- Keeps an infrared emitter's light from reaching the receiver beside it directly or by reflection from a window close ahead.
- Datum: front face of the sensor's circuit board, 28 × 14 mm, centred.
- Emitter and receiver: 8 mm apart on the long axis. Each needs a clear view 5 mm across.
- Board screws: 2 mm, 22 mm apart. They run through the board towards bosses ahead of it, 4.4 mm across at their tips, and this part may share them.
- Same part in three places: 9.8 mm behind a window (at the board's centre; the window slants to the board by up to 4.5° along it and 3° across it), 9.5 mm from a ball's path, 9.2 mm from a treat's path. It must not reach into either path.
- It passes through a round-ended opening of 15.9 × 7.9 mm.
- No load; dust and some damp.
- Six per robot, so 60,000 a year.

Light must be stopped, not merely dimmed, so the hood is black ABS with a separate tube for each eye. The tubes are 5.1 mm at the front and widen slightly towards the board, which lets the core out. At 8 mm spacing that leaves at least 2.5 mm of solid wall between them.

It is 9 mm long. That brings the wall to 0.8 mm from the window, so little light can bounce across, and still keeps it 0.2 mm out of the treats' path. The tightest of the three places is the window that slants most: at one end of the hood it comes nearer by almost 0.7 mm, which leaves just over 0.1 mm at the rim. The hood clears it, but must not be made longer. One length therefore serves all six, from one mould.

The body is 15.6 by 7.6 mm and slips through the opening with 0.15 mm a side. At its foot a flange 1.2 mm thick reaches out to two 2.3 mm holes. The board's own screws clamp it between board and bosses, with no further fastening.

The model, in build123d:

```python
"""Sensor hood. Black, and clamped to a sensor board by its two screws: a tube each for emitter and receiver, and a wall between them."""

import math
from build123d import *

DRAFT, LEAST_DRAFT = 1.0, 0.6
SMALL_BOSS_D = 4.4
SMALL_CLEAR_D = 2.3
SENSOR_HOLES_APART = 22
SENSOR_EYES_APART = 8
HOOD = (15.6, 7.6)
HOOD_LONG = 9
HOOD_BORE = 5.1
HOOD_FLANGE = 1.2
UP, DOWN, AHEAD, BACK, LEFT, RIGHT = (Vector(v) for v in ((0, 0, 1), (0, 0, -1), (1, 0, 0), (-1, 0, 0), (0, 1, 0), (0, -1, 0)))


def lean(length, draft=DRAFT):
    return length * math.tan(math.radians(draft))


def post(tip, way, d, length, draft=DRAFT):
    """A drafted cone, d across at its tip, that widens along way. Here it cuts the tubes."""
    return Solid.make_cone(d / 2, d / 2 + lean(length, draft), length, Plane(tip, z_dir=way))


def about(centre, size):
    return centre - size / 2, centre + size / 2


def stadium(size, less=0.0):
    with BuildSketch() as outline:
        SlotOverall(size[0] - 2 * less, size[1] - 2 * less)
    return outline.face()


with BuildPart() as hood:
    extrude(stadium(HOOD), HOOD_LONG, taper=LEAST_DRAFT)
    with BuildSketch():
        SlotCenterToCenter(SENSOR_HOLES_APART, SMALL_BOSS_D + 0.6)
        with GridLocations(SENSOR_HOLES_APART, 1, 2, 1):
            Circle(SMALL_CLEAR_D / 2, mode=Mode.SUBTRACT)
    extrude(amount=HOOD_FLANGE)
    add([post((x, 0, HOOD_LONG), DOWN, HOOD_BORE, HOOD_LONG) for x in about(0, SENSOR_EYES_APART)], mode=Mode.SUBTRACT)

result = hood.part
```
